Something must hold the front motor bearing of a robot joint in its housing. Heights run forwards from the front face of the bearing's flange.

- Bearing: outer ring 27 mm, with a 28.5 mm flange that stands 0.1 mm proud of the housing. Its inner ring, 21.8 mm across, turns and must stay free.
- Housing: six M1.6 threads at radius 16.5, 60° apart, in a round recess of 38.6 mm.
- A cam spins 2.0 mm in front of the flange, and its 21.8 mm neck runs back to the inner ring. Nothing, screw heads included, may touch it.
- Gear thrust is about 300 N at peak.
- It runs in grease.
- 2,000 pieces a year.

With 2.0 mm to the cam, a flat plate with sunk screws is the obvious form. It is 1.5 mm thick, which leaves 0.5 mm of running room, and the 3.6 mm countersinks bring the M1.6 heads flush.

The ring is laser cut from 5052-H32 sheet, then drilled and sunk in a jig and tumbled. There is nothing to turn.

Its bore is 25.2 mm. It covers the bearing's outer ring by 0.9 mm all round and clears the turning inner ring by 1.7 mm. The outside is 38 mm, enough to surround the screw heads.

Since the flange stands proud, the plate presses on the bearing before it meets the housing. Thrust comes to 300 / 6 = 50 N per screw, on top of the clamping.

The part in build123d (millimetres):

```python
"""Retainer. z = 0 is its sunk front face, toward the cam and 1.5 in front of the bearing's flange; z runs back to the flange."""

from build123d import *

THREADS = {1.6: (0.35, 1.25, 1.8), 2: (0.4, 1.6, 2.2), 3: (0.5, 2.5, 3.4), 4: (0.7, 3.3, 4.5)}
FRONT_BEARING = (20, 27, 4)
SHOULDER = 0.9  # how far a shoulder covers a bearing's ring
RETAINER_D, RETAINER_T = 38, 1.5
RETAINER_N = 6
RETAINER_R = 16.5
RETAINER_SINK_D = 3.6
LOW = (Align.CENTER, Align.CENTER, Align.MIN)


def spaced(count, first=0):
    return [first + 360 * k / count for k in range(count)]


def ring_of(r, z, angles, down=False):
    """Places on a bolt circle, with their z up or down."""
    return [Rot(Z=a) * Pos(r, 0, z) * Rot(X=180 * down) for a in angles]


with BuildPart() as part:
    Cylinder(RETAINER_D / 2, RETAINER_T, align=LOW)
    Hole(FRONT_BEARING[1] / 2 - SHOULDER)
    with Locations(ring_of(RETAINER_R, 0, spaced(RETAINER_N), down=True)):
        CounterSinkHole(THREADS[1.6][2] / 2, RETAINER_SINK_D / 2, counter_sink_angle=90)

result = part.part
```
